Design the inner box of a delivery robot's goods bay: 1,500 a year. Datum: robot axis and the top of the bay's floor plate, on which the box rests; y runs backwards, mm.

- Uprights' inner faces: x ±140, for y from 48 to 68 and from -68 to -48.
- Lowest part of the door drive above: 335 up at (-103, -94), radius 8.
- Door hinge: a hub of 9 radius at (-132, -123), running the full height.
- Lock lead: 4 thick, rises through the roof at (90, -155).
- Front shell's inside: 185 ahead of the axis at the floor and 181.5 at the roof, curving back at the sides. The doorway's sill is 11 up.
- A rubber seal, 5 wide, is glued to the box's floor along the front edge and round the hinge's corner. Its lip presses on the front shell. Its top is 11 up, level with the sill, and 19 up round the hinge.
- A strap at the back has its face at y = 150, with M4 screws at x = 0, 58 and 268 up, and a 6 hole at 163.

The box goes in from behind. It carries 100 N, must hold a bag 180 x 180 x 240, and keeps spills off the electrics below. It is wiped daily.

A spill must find no seam, so floor, walls, roof and back are one ABS moulding with a 3 mm wall. It is open at the front, and the core leaves that way. The sides lean 0.75°. The floor stays level, and the roof takes the draft of both.

Outside it is 279 mm wide near the front and narrows to the back, which clears the uprights by about 1.5 mm. Below the door drive the roof is 333 mm up, over 2 mm clear. Inside, the narrow rear end is still 265 x 320 mm. The inner edges are rounded, 15 mm along the sides and 11 at the back, for wiping.

The front edge follows the shell, 2 mm behind it. The hinge's corner is cut out ahead of y = -110, and a small notch in the roof passes the lock's lead. At the floor, the seal closes the front gap and dams the hinge's corner, so a spill stays in the box up to 8 mm deep and then runs out over the sill. These edges lean 4°, so that the two halves of the tool can shut on each other.

Two bosses at the back hold M4 inserts, and the sprue's stub locates in the strap's hole.

The model, in FreeCAD:

```python
"""Liner. Heights count from the ground under the robot: the top of the bay's floor plate, the brief's datum, is at z = BAY_Z."""

import math
import FreeCAD as App
import Part
from FreeCAD import Vector


def slope(angle):
    return math.tan(math.radians(angle))


WALL = 3
DRAFT = 1
SHUT_OFF = 4
BODY_ROWS = ((292, 189, 189, 2.7), (400, 188, 188, 2.69), (510, 187, 187, 2.68), (620, 186, 186, 2.66), (730, 185, 184, 2.6), (830, 183, 181, 2.34), (925, 182, 177, 2.06))
LEAN = 1.5
CREST = 6
BAY_Z = 372
REAR_Y = 150
LINER_HALF, LINER_H, LINER_BACK, LINER_CORNER, LINER_DRAFT = 139.5, 334, 140, 18, 0.75
LINER_BOSS_Z = (430, 640)
LINER_BOSS_D = 10
LINER_SPRUE = 5
INSERT_D = 5
HINGE = (-132, -123)
LINER_NOTCH = (HINGE[0] + 11, HINGE[1] + 13)
LOCK_AT = (84, -155, 664.5)
LOCK_LEAD_X = 90


def spline(points, start, end):
    """A cubic spline through the points, one unit of parameter apart, with the given end derivatives."""
    last = len(points) - 1
    speeds = [start] + [Vector()] * (last - 1) + [end]
    for _ in range(40):
        for i in range(1, last):
            speeds[i] = ((points[i + 1] - points[i - 1]) * 3 - speeds[i - 1] - speeds[i + 1]) * 0.25
    poles = [points[0], points[0] + start * (1 / 3)]
    for i in range(1, last):
        bend = (points[i + 1] - points[i] * 2 + points[i - 1]) * 3 - speeds[i + 1] + speeds[i - 1]
        poles.append(points[i] - bend * (1 / 6))
    poles += [points[-1] - end * (1 / 3), points[-1]]
    curve = Part.BSplineCurve()
    curve.buildFromPolesMultsKnots(poles, [4] + [1] * (last - 1) + [4], [float(k) for k in range(last + 1)], False, 3)
    return curve.toShape()


def outline(z, a, b, n, centre=0.0, lean=0.0, way=-1):
    """Half of a rounded-square section, on the side of Y given by way."""
    turns = [k * math.pi / 400 for k in range(401)]
    rise = [abs(math.sin(t)) ** (2 / n) if 0 < k < 400 else 0 for k, t in enumerate(turns)]
    fine = [Vector((a - lean * b * r) * math.copysign(abs(math.cos(t)) ** (2 / n), math.cos(t)), centre + way * b * r, z) for t, r in zip(turns, rise)]
    run = [0.0]
    for p, q in zip(fine, fine[1:]):
        run.append(run[-1] + (q - p).Length)
    points = [fine[0]]
    for k in range(1, 16):
        s = run[-1] * k / 16
        i = sum(1 for length in run if length <= s) - 1
        points.append(fine[i] + (fine[i + 1] - fine[i]) * ((s - run[i]) / (run[i + 1] - run[i])))
    points.append(fine[-1])
    ends = [Vector(-lean, way * end, 0).normalize() * (run[-1] / 16) for end in (1, -1)]
    return spline(points, *ends)


def half_section(row, inset):
    z, a, b, n = row
    edge = outline(z, a - inset, b + CREST - inset, n, CREST, slope(LEAN))
    first, last = edge.valueAt(edge.FirstParameter), edge.valueAt(edge.LastParameter)
    return Part.Wire([edge, Part.LineSegment(last, first).toShape()])


def rounded_rectangle(x, y, z, w, h, r):
    """An upright rounded rectangle, w along X by h along Z, centred on (x, y, z)."""
    a, b, k = w / 2, h / 2, r * (1 - math.sqrt(0.5))
    arcs = []
    for sx, sz in ((1, 1), (-1, 1), (-1, -1), (1, -1)):
        side = Vector(x + sx * a, y, z + sz * (b - r))
        middle = Vector(x + sx * (a - k), y, z + sz * (b - k))
        top = Vector(x + sx * (a - r), y, z + sz * b)
        arcs.append(Part.Arc(side, middle, top) if sx == sz else Part.Arc(top, middle, side))
    edges = []
    for arc, after in zip(arcs, arcs[1:] + arcs[:1]):
        edges += [arc.toShape(), Part.LineSegment(arc.EndPoint, after.StartPoint).toShape()]
    return Part.Wire(edges)


def cone(at, along, d, length, draft=DRAFT):
    """A round pin or boss of diameter d at its start, which widens by the draft as it runs along."""
    return Part.makeCone(d / 2, d / 2 + length * slope(draft), length, Vector(*at), Vector(*along))


def plug(at, w, h, r, length, draft=DRAFT):
    """A rounded rectangle, w by h at its start, which widens by the draft as it runs along -Y."""
    x, y, z = at
    grow = length * slope(draft)
    return Part.makeLoft([rounded_rectangle(x, y, z, w, h, r),
                          rounded_rectangle(x, y - length, z, w + 2 * grow, h + 2 * grow, r + grow)], True, True)


def trunk(inset):
    return Part.makeLoft([half_section(row, inset) for row in BODY_ROWS], True, False, False, 8)


def liner_body(inset):
    """The liner's form: its floor is level, so its roof takes the draft of both."""
    sections = []
    for y in (LINER_BACK - inset, -200 - inset):
        taper = (y + LINER_BACK) * slope(LINER_DRAFT)
        height = LINER_H - 2 * (taper + inset)
        sections.append(rounded_rectangle(0, y, BAY_Z + inset + height / 2, 2 * (LINER_HALF - taper - inset), height, LINER_CORNER - inset))
    body = Part.makeLoft(sections, True, True)
    back_edges = [e for e in body.Edges if e.CenterOfMass.y > LINER_BACK - inset - 0.01]
    return body.makeFillet(14 - inset, back_edges)


def before_liner(inset):
    """All that lies outside the front shell's inset face."""
    width, height = 2 * LINER_HALF + 50, LINER_H + 60
    box = Part.makeBox(width, 200, height, Vector(-width / 2, -260, BAY_Z + LINER_H / 2 - height / 2))
    return box.cut(trunk(inset))


LINER_PEG = (0, REAR_Y + 3, sum(LINER_BOSS_Z) / 2)


def liner_notches():
    """Room for the hinge, and the way of the lock's lead."""
    return [plug((LINER_NOTCH[0] - 20, LINER_NOTCH[1], BAY_Z + LINER_H / 2), 40, LINER_H + 10, 2, 100, SHUT_OFF),
            plug((LOCK_LEAD_X, LOCK_AT[1] + 6, BAY_Z + LINER_H), 8, 16, 2, 40, SHUT_OFF)]


bosses = [cone((0, REAR_Y, z), (0, -1, 0), LINER_BOSS_D, REAR_Y - LINER_BACK + 1, 1) for z in LINER_BOSS_Z]
peg = cone(LINER_PEG, (0, -1, 0), LINER_SPRUE, LINER_PEG[1] - LINER_BACK + 1, 2)  # the sprue's foot is a peg in the strap
liner = liner_body(0).multiFuse(bosses + [peg]).removeSplitter()
liner = liner.cut(liner_body(WALL)).cut(before_liner(WALL + 2))
for notch in liner_notches():
    liner = liner.cut(notch)
for z in LINER_BOSS_Z:
    liner = liner.cut(Part.makeCylinder(INSERT_D / 2, REAR_Y - LINER_BACK, Vector(0, REAR_Y, z), Vector(0, -1, 0)))

result = liner
Part.show(result)
```
